Hang a small induction motor under a vacuum chamber, in line with a magnetic coupling.

Datum: underside of the chamber's closing plate, on the shaft axis.

- Above: four M5 screws pass up through this part on a 58 mm radius, at 30°, 150°, 210° and 330°.
- Coupling disc on the motor shaft: 70 mm across from 2 to 12 mm below the datum, then a hub 24 mm across down to 24 mm and 14 mm across down to 28 mm. Its set screw must be reachable from the side after fitting.
- Motor: 90 mm across, 72 mm long, 1.5 kg, four M4 threads on a 42 mm square in its top face. The 10 mm shaft stands 27 mm out of that face and should fill most of the disc's 26 mm bore.
- Cabinet floor 132 mm below the datum.
- Motor torque 0.15 N m at 1,650 rpm, years of running.
- Yearly need: 300.

The disc sits between motor and chamber, so the bracket must reach round it. A hat section does this with four bends: two flanges under the chamber, two webs, and a base that carries the motor.

The inner faces of the webs are 78 mm apart, 4 mm clear of the disc on each side. The base's upper face lies 31 mm down, 3 mm below the disc's hub, and the heads of the motor screws stand clear beside the hub. The motor face then lies at 33 mm, so the shaft fills 22 mm of the disc's bore, and the motor ends 27 mm above the cabinet floor. The other two sides stay open for the set-screw key.

Weight and torque are small, so 2 mm DC01 is ample. It is laser cut, folded and zinc plated. The 5.5 and 4.5 mm clearance holes leave some play, so the shaft is centred on the chamber before the screws are tightened. A 20 mm hole clears the shaft.

The part in CadQuery (millimetres):

```python
"""Motor bracket."""

import math

import cadquery as cq

T = 2
BRACKET_H = 33

CLOSURE_SCREWS = [
    (58 * math.cos(math.radians(a)), 58 * math.sin(math.radians(a)))
    for a in (30, 150, 210, 330)
]


def bends(*places):
    """Filter for the edges along Y that pass through the (+-x, z) places."""
    return lambda e: any(
        math.hypot(abs(e.Center().x) - x, e.Center().z - z) < 0.01 for x, z in places
    )


# Section of folded sheet; the inside radius is one thickness.
inner, outer = 40 - T / 2, 40 + T / 2
half = [
    (inner, T - BRACKET_H),
    (inner, 0),
    (58, 0),
    (58, -T),
    (outer, -T),
    (outer, -BRACKET_H),
]
bracket = (
    cq.Workplane("XZ")
    .polyline(half + [(-x, z) for x, z in half[::-1]])
    .close()
    .extrude(38, both=True)
)
bracket = (
    bracket.edges("|Y")
    .filter(bends((inner, T - BRACKET_H), (outer, -T)))
    .fillet(T)
)
bracket = (
    bracket.edges("|Y")
    .filter(bends((inner, 0), (outer, -BRACKET_H)))
    .fillet(2 * T)
)

closure_holes = (
    cq.Workplane("XY").pushPoints(CLOSURE_SCREWS).circle(5.5 / 2).extrude(-T)
)
base = cq.Workplane("XY", origin=(0, 0, T - BRACKET_H))
motor_holes = base.rarray(42, 42, 2, 2).circle(4.5 / 2).extrude(-T)
shaft_hole = base.circle(20 / 2).extrude(-T)

result = bracket.cut(closure_holes).cut(motor_holes).cut(shaft_hole)
```
